In a vacuum dock, the dust bag hangs by a stiff card, 44 mm wide, 54 mm high and 2 mm thick, with its port in the middle. Design the bracket that the owner slides this card into from above.

Take the port's axis and the end face of the air elbow's spout as datum. The spout is 29 mm across and stands 5.8 mm out of the elbow; the bracket is cemented to it. A foam ring, 32 mm outside and 3 mm thick, sits against the spout's end and should be squeezed to about 2 mm by the card.

A micro switch, 12.8 × 6.5 × 5.8 mm, must sense the card's lower edge. It has two 2 mm holes, 6.5 mm apart and 4.5 mm below its top. Its lever is well pressed with the tip 1.8 mm above that top.

A full bag can pull the card away with 16 N. The chamber's wall is 37 mm to one side. Dry dust, 50,000 a year.

The card has to slide in easily yet press on a seal. A 2 mm back plate, level with the spout's end, carries a U-shaped rail, open at the top and 44.6 mm wide inside. Four lips hold the card's back face 2.1 mm from the plate, which squeezes the 3 mm foam by 0.9 mm.

With 16 N on the card each lip takes 4 N. A lip is 10 mm long, 1.8 mm thick and reaches in 3 mm, so even with the load at its tip it sees 4 × 3 / 5.4 = 2.2 MPa.

Behind the plate, a collar 32.6 mm across gives the cement 5 mm of the spout's length.

The rail's foot stops the card 27 mm below the port. A 24 mm gap in that foot lets the switch lever reach the card's edge. Two 1.9 mm pegs place the switch with its top 28.8 mm below the port, which gives the lever its 1.8 mm.

It is injection-moulded in ABS. Windows in the plate under the lips let the mould form them without slides.

The part in build123d (millimetres):

```python
"""Bag holder. The port's axis runs along x at y = 0, z = 175, and the spout ends at x = 24; z points up. The bag's card slides down behind its lips, over the seal, and presses the bag switch."""

from math import atan2, cos, degrees, hypot, radians, sin
from build123d import *

SIDES = (-1, 1)  # left, right


def polar(r, angle, about=(0, 0)):
    return about[0] + r * cos(radians(angle)), about[1] + r * sin(radians(angle))


def swung(point, pivot, angle):
    """A point of a plane after a counter-clockwise turn about a pivot."""
    dx, dy = point[0] - pivot[0], point[1] - pivot[1]
    return polar(hypot(dx, dy), degrees(atan2(dy, dx)) + angle, pivot)


WALL = 2
DRAFT = 0.6
GLUE = 0.1  # play of a glued seat
SWITCH = (12.8, 6.5, 5.8)
SWITCH_HOLES = [(-3.25, -4.5), (3.25, -4.5)]
BAG_PORT_Z = 175
CARD = (44, 54, 2)
CARD_X = 26.1
HOLDER_X = 24
BAG_PRESSED = 10


def poly(points, r=0):
    turn = sum(a[0] * b[1] - a[1] * b[0] for a, b in zip(points, [*points[1:], points[0]]))
    face = Face(Wire.make_polygon(points if turn > 0 else points[::-1]))
    return Sketch([face.fillet_2d(r, face.vertices()) if r else face])


def rect(x0, x1, y0, y1, r=0):
    return poly([(x0, y0), (x1, y0), (x1, y1), (x0, y1)], r)


def oblong(w, h, r=0, at=(0, 0)):
    return rect(at[0] - w / 2, at[0] + w / 2, at[1] - h / 2, at[1] + h / 2, r)


def disc(d, at=(0, 0)):
    return Sketch([Face(Wire.make_circle(d / 2, Plane((*at, 0))))])


def discs(d, points):
    return Sketch([disc(d, at).face() for at in points])


def shifted(points, by):
    return [(x + by[0], y + by[1]) for x, y in points]


ALONG_X = Plane.YZ  # outlines in y, z


def prism(outline, z0, z1, lean=DRAFT, on=Plane.XY):
    """The outline at z0, drawn to z1; its sides lean in on the way."""
    solids, root = [], Plane((0, 0, z0), z_dir=(0, 0, 1 if z1 > z0 else -1))
    for face in outline.faces():
        solid = Solid.extrude(face.translate((0, 0, z0)), (0, 0, z1 - z0))
        if lean:
            solid = solid.draft([f for f in solid.faces() if abs(f.normal_at().Z) < 0.5], root, lean)
        solids.append(solid.moved(on.location))
    return Part(solids)


def pad(outline, z0, z1, lean=DRAFT, on=Plane.XY):
    add(prism(outline, z0, z1, lean, on))


def pocket(outline, z0, z1, lean=DRAFT, on=Plane.XY):
    add(prism(outline, z0, z1, lean, on), mode=Mode.SUBTRACT)


CARD_FOOT, RAIL_Y = BAG_PORT_Z - CARD[1] / 2, CARD[0] / 2 + 0.3
LEVER_ROOT, LEVER_TIP = (-5.85, 0), (6.4, 4)
BAG_SWITCH_Z = CARD_FOOT - swung(LEVER_TIP, LEVER_ROOT, -BAG_PRESSED)[1]


def holder_lips(grow=0, root=0):
    return Sketch([rect(side * (RAIL_Y - 3 - grow), side * (RAIL_Y + root), z - 5 - grow, z + 5 + grow).face() for side in SIDES for z in (BAG_PORT_Z - 18, BAG_PORT_Z + 16)])


port, top, lips = (0, BAG_PORT_Z), BAG_PORT_Z + 24, CARD_X + CARD[2]
with BuildPart() as holder:
    pad(rect(-RAIL_Y - WALL, RAIL_Y + WALL, BAG_SWITCH_Z - 8, top, 1), HOLDER_X - WALL, HOLDER_X, 0, ALONG_X)
    pad(disc(32.6, port), HOLDER_X - WALL, HOLDER_X - 5, 0, ALONG_X)
    pad(rect(-RAIL_Y - WALL, RAIL_Y + WALL, CARD_FOOT - WALL, top - 1) - rect(-RAIL_Y, RAIL_Y, CARD_FOOT, top) - oblong(24, 20, 0, (0, CARD_FOOT)), HOLDER_X, lips + 1.8, on=ALONG_X)
    pad(holder_lips(0, 0.5), lips, lips + 1.8, 0, ALONG_X)
    pocket(holder_lips(0.5), HOLDER_X - WALL, HOLDER_X, 0, ALONG_X)
    pocket(disc(29 + GLUE, port), HOLDER_X, HOLDER_X - 5, -DRAFT, ALONG_X)
    pad(discs(2 - GLUE, shifted(SWITCH_HOLES, (0, BAG_SWITCH_Z))), HOLDER_X, HOLDER_X + SWITCH[2], on=ALONG_X)

result = holder.part
```
